This cap closes a 5 mL laboratory tube of clear polypropylene. It is turned by gloved fingers and must seal from -80 °C up to a heated, shut tube: take 1.9 bar at 110 °C. A strong hand may apply 0.8 N·m.

Measured down from the tube's flat rim, which shall be the stop:
- neck 16.2 mm across, with a right-hand thread of 17.2 mm, 1.5 mm pitch, two starts, from 0.8 to 3.8 mm;
- mouth a smooth cone, 14.76 mm wide at the rim and 14.2 mm at 3.2 mm;
- a 19.4 mm flange at 5 mm, not to be touched.

Up to 9 mm may stand above the rim. Neighbouring tubes are 24 mm apart, and their caps must not touch. The price leaves little room for extra pieces, and we need 5 million a year.

A separate seal would cost a piece and a fitting step, so the cap carries its own plug. It is moulded in polypropylene like the tube, so both shrink alike in the freezer and the squeeze stays.

The plug is 3 mm long and 0.6 mm thick at its lip. The lip measures 14.45 mm where the mouth is 14.27 mm, a squeeze of 0.18 mm. The rim then stops on the roof, with the skirt 0.5 mm above the flange.

The roof is 2 mm thick and 2.2 mm in the middle, which sees about 2.6 MPa at 1.9 bar. Hot polypropylene yields at 7 or more.

Fifty ribs on a 20 mm outside give grip and leave 4 mm between caps.

The thread crests stand 6% proud, too much to strip off a core, so the core unscrews. Twenty notches inside the skirt's foot hold the cap meanwhile. A dimple 0.3 mm deep keeps the gate mark below the top.

The model, in CadQuery:

```python
"""Cap, z = 0 at the foot of the skirt; the tube's rim seats at z = 4.5.

RIM, THREAD_TOP, THREAD_FOOT and CAP_Z are heights above the tube's tip.
"""

import math

import cadquery as cq

EDGE_R = 0.2
DRAFT = 1.0
RIM = 63.0
NECK_D = 16.2  # root of the thread
THREAD_D = 17.2
THREAD_PLAY = 0.3  # on the diameter
PITCH, STARTS = 1.5, 2
PILOT_H = 0.8  # plain neck above the thread
MOUTH_D = 14.2  # at the foot of the mouth's cone
MOUTH_DEPTH = 3.2
MOUTH_ANGLE = 5.0  # a side: lead-in and draft; only the lip touches, so the whole plug can spring
PLUG_H = 3.0
PLUG_WALL = 0.6  # at the lip
PLUG_DRAFT = 0.5  # outside
SQUEEZE = 0.18  # of the lip, on the diameter
CAP_D = 20.0
CAP_H = 6.5
CAP_EDGE_R = 1.0
BAND_H = 0.9  # plain band under the ribs
BAND_RUN_OUT = 0.3
RIBS = 50
RIB_R = 0.8
RIB_H = 0.3
RIB_FLAT = 0.03  # taken off the crest
ROOF = 2.0  # bears the steam of a shut, heated tube
ROOF_PAD_D, ROOF_PAD_H = 11.0, 0.5  # the roof thickens toward its middle, under the dimple
ROOF_CORNER_R, PLUG_ROOT_R = 0.25, 0.5
THREAD_RUN_OUT = 0.5
SKIRT_BORE, GUIDE_D = 17.8, 17.6  # lead-in, at the foot and over the notches: wider than the thread with its play
NOTCHES = 20  # inside the skirt's foot: the mould's stripper ring holds the cap by them while the core unscrews
NOTCH_D, NOTCH_W, NOTCH_H = 18.8, 1.2, 0.5
DIMPLE_D, DIMPLE_DEPTH = 4.0, 0.3  # dish that keeps the gate mark below the top
LEAN = math.tan(math.radians(DRAFT))
LEAD = PITCH * STARTS
THREAD_TOP = RIM - PILOT_H
THREAD_FOOT = THREAD_TOP - LEAD
CEILING = CAP_H - ROOF
DIMPLE_FLOOR = CAP_H - DIMPLE_DEPTH
CAP_Z = RIM - CEILING  # the rim seats on the roof; the skirt stays clear of the flange
CAP_THREAD_FOOT, CAP_THREAD_TOP = THREAD_FOOT - CAP_Z, THREAD_TOP - CAP_Z
CAP_CREST_D = NECK_D + THREAD_PLAY
MOUTH_SLOPE = math.tan(math.radians(MOUTH_ANGLE))
LIP_DEPTH = PLUG_H - EDGE_R  # below the rim
SEAT_D = MOUTH_D + 2 * (MOUTH_DEPTH - LIP_DEPTH) * MOUTH_SLOPE  # the mouth where the lip seals
LIP_D = SEAT_D + SQUEEZE


def cap_hollow():
    """The inside of the cap: lead-in, thread, a groove that centres the rim, and the plug ring, which has no undercut."""
    thread_r, crest_r, lip_r = THREAD_D / 2, CAP_CREST_D / 2, LIP_D / 2
    plug_end, slope = CEILING - PLUG_H, math.tan(math.radians(PLUG_DRAFT))
    skirt = [(SKIRT_BORE / 2, 0), (GUIDE_D / 2, NOTCH_H), (thread_r, CAP_THREAD_FOOT), (thread_r, CAP_THREAD_TOP),
             (crest_r, CAP_THREAD_TOP + THREAD_RUN_OUT), (crest_r, CEILING)]
    plug = [(lip_r + LIP_DEPTH * slope, CEILING), (lip_r - EDGE_R * slope, plug_end),
            (lip_r - PLUG_WALL, plug_end), (lip_r - PLUG_WALL - PLUG_H * LEAN, CEILING)]
    pad = [(ROOF_PAD_D / 2, CEILING), (DIMPLE_D / 4, CEILING - ROOF_PAD_H), (0, CEILING - ROOF_PAD_H)]
    section = cq.Sketch().polygon([(0, 0), *skirt, *plug, *pad, (0, 0)])
    rounds = [(skirt[-1], ROOF_CORNER_R), (plug[-1], PLUG_ROOT_R)] + [(point, EDGE_R) for point in plug[:-1]]
    for (x, z), radius in rounds:
        section.reset().vertices(cq.selectors.NearestToPointSelector((x, z, 0))).fillet(radius)
    section.reset()
    return cq.Workplane("XZ").placeSketch(section).revolve(360, (0, 0, 0), (0, 1, 0))


def notches():
    """The room of the notches in the skirt's foot; they end inside the skirt, whose outer edge stays plain."""
    return (
        cq.Workplane("XY")
        .polarArray((NOTCH_D - NOTCH_W) / 2, 0, 360, NOTCHES)
        .rect(NOTCH_W, NOTCH_W)
        .extrude(NOTCH_H, taper=3 * DRAFT)
    )


r, root_r = CAP_D / 2, CAP_D / 2 - RIB_H
top_edge = (r - CAP_H * LEAN, CAP_H)

# Skirt between the ribs, with the plain band at its foot
skirt_body = (
    cq.Workplane("XZ")
    .polyline([(0, 0), (r, 0), (r, BAND_H), (root_r, BAND_H + BAND_RUN_OUT), (root_r - CAP_H * LEAN, CAP_H), (0, CAP_H)])
    .close()
    .revolve(360, (0, 0, 0), (0, 1, 0))
)

# Grip ribs
rib = cq.Workplane("XY").cylinder(3 * CAP_H, RIB_R).rotate((0, 0, 0), (0, 1, 0), -DRAFT).val()
ribs = (
    cq.Workplane("XY")
    .polarArray(r + RIB_FLAT - RIB_R, 180 / RIBS, 360, RIBS)
    .eachpoint(lambda loc: rib.moved(loc))
)

# Drafted outside; the ribs run out in its round top edge
outside = (
    cq.Workplane("XZ")
    .polyline([(0, 0), (r, 0), top_edge, (0, CAP_H)])
    .close()
    .revolve(360, (0, 0, 0), (0, 1, 0))
    .edges(">Z")
    .fillet(CAP_EDGE_R)
)

# Dimple round the gate mark
dimple_r = ((DIMPLE_D / 2) ** 2 + DIMPLE_DEPTH**2) / (2 * DIMPLE_DEPTH)
dimple = cq.Workplane("XY").sphere(dimple_r).translate((0, 0, DIMPLE_FLOOR + dimple_r))

result = skirt_body.union(ribs).intersect(outside).cut(dimple).cut(cap_hollow()).cut(notches())
```
